The tilting bed of a drill rig is a welded trough, and this is its right-hand side wall. Sizes run from the rear pivot's axis, forward and up, in mm.

- Cross tubes of 90 diameter pass through at (0, 0) and (2197, −167).
- A 60 bar turns in it at (2412, 20).
- A guide rail is welded on top at height 45, from 80 to 2300 forward.
- A 10 thick floor has its underside at −120. Tabs 105 long, centred at 445, 900, 1470 and 1995, locate it.
- A front plate, 40 thick and 165 high, ends at 2300. A hose support stands at −60.
- The lowered bed lands on a stop below the front tube; the deck is 104 under that tube's axis.
- With rail and floor, the wall carries 30 kN m of bending. The front tube brings 165 kN.
- 120 a year.

One laser-cut plate of 20 mm S355 holds every axis in its right place, so the weld jig has little to locate.

The main strip is 165 mm deep, from floor to rail. With both welded on, I estimate about 85 MPa at 30 kN m, beside the floor's drain holes. Four notches, 106 mm long and 10 deep, take the floor's tabs.

The front tube lies below the strip, so it gets an ear of 62 mm radius on a foot 180 mm wide. Its hole starts 2 mm under the strip's lower edge, and the strip keeps its full depth. The ear leaves 17 mm round the tube, and its round end is what lands on the stop, with 42 mm left above the deck for that.

Tube holes are 90.2 mm, close enough to position the tubes for welding. The bar's hole is 60.6 mm, so that it can turn, and a nose of 50 mm radius surrounds it.

CAD program (CadQuery, mm):

```python
"""Near web."""

import math
import cadquery as cq

SHAFT_D = 60
WEB_T = 20
WEB_W = (-120, 45)
BED_U = (-60, 2300)
FLOOR_T = 10
FLOOR_TAB_U, FLOOR_TAB_L = (445, 900, 1470, 1995), 105
TUBE_D = 90
TILT_EYE = (2197, -167)
EAR_R = 62
BEAM_AT = (2412, 20)


def polar(r, angle):
    return r * math.cos(math.radians(angle)), r * math.sin(math.radians(angle))


def lug(plane, radius, height, half_width):
    """A round head about the plane's origin, on a straight foot that lies height below it."""
    x, y = polar(radius, math.degrees(math.acos(radius / math.hypot(half_width, height)) - math.atan2(height, half_width)))
    return (
        cq.Workplane(plane)
        .moveTo(-half_width, -height)
        .lineTo(half_width, -height)
        .lineTo(x, y)
        .threePointArc((0, radius), (-x, y))
        .close()
        .extrude(WEB_T)
    )


(rear, front), (low, high) = BED_U, WEB_W

web = (
    cq.Workplane("XY")
    .polyline([
        (rear, -60),
        (-20, low),
        (front + 30, low),
        (BEAM_AT[0] + 34, BEAM_AT[1] - 34),
        (BEAM_AT[0], high),
        (75, high),
        (60, 65),
        (rear, 65),
    ])
    .close()
    .extrude(WEB_T)
    .edges("|Z and <X and >Y")
    .fillet(20)
)

beam_boss = cq.Workplane("XY").center(*BEAM_AT).circle(50).extrude(WEB_T)

# the ear hangs head down from the web's low edge
ear_plane = cq.Plane(origin=(*TILT_EYE, 0), xDir=(-1, 0, 0), normal=(0, 0, 1))
ear = lug(ear_plane, EAR_R, low - TILT_EYE[1], 90)

floor_slots = (
    cq.Workplane("XY")
    .pushPoints([(u, low) for u in FLOOR_TAB_U])
    .rect(FLOOR_TAB_L + 1, 2 * FLOOR_T)
    .extrude(WEB_T)
)
tube_holes = (
    cq.Workplane("XY")
    .pushPoints([(0, 0), TILT_EYE])
    .circle(TUBE_D / 2 + 0.1)
    .extrude(WEB_T)
)
shaft_hole = cq.Workplane("XY").center(*BEAM_AT).circle(SHAFT_D / 2 + 0.3).extrude(WEB_T)

result = (
    web
    .union(beam_boss)
    .union(ear)
    .cut(floor_slots)
    .cut(tube_holes)
    .cut(shaft_hole)
)
```
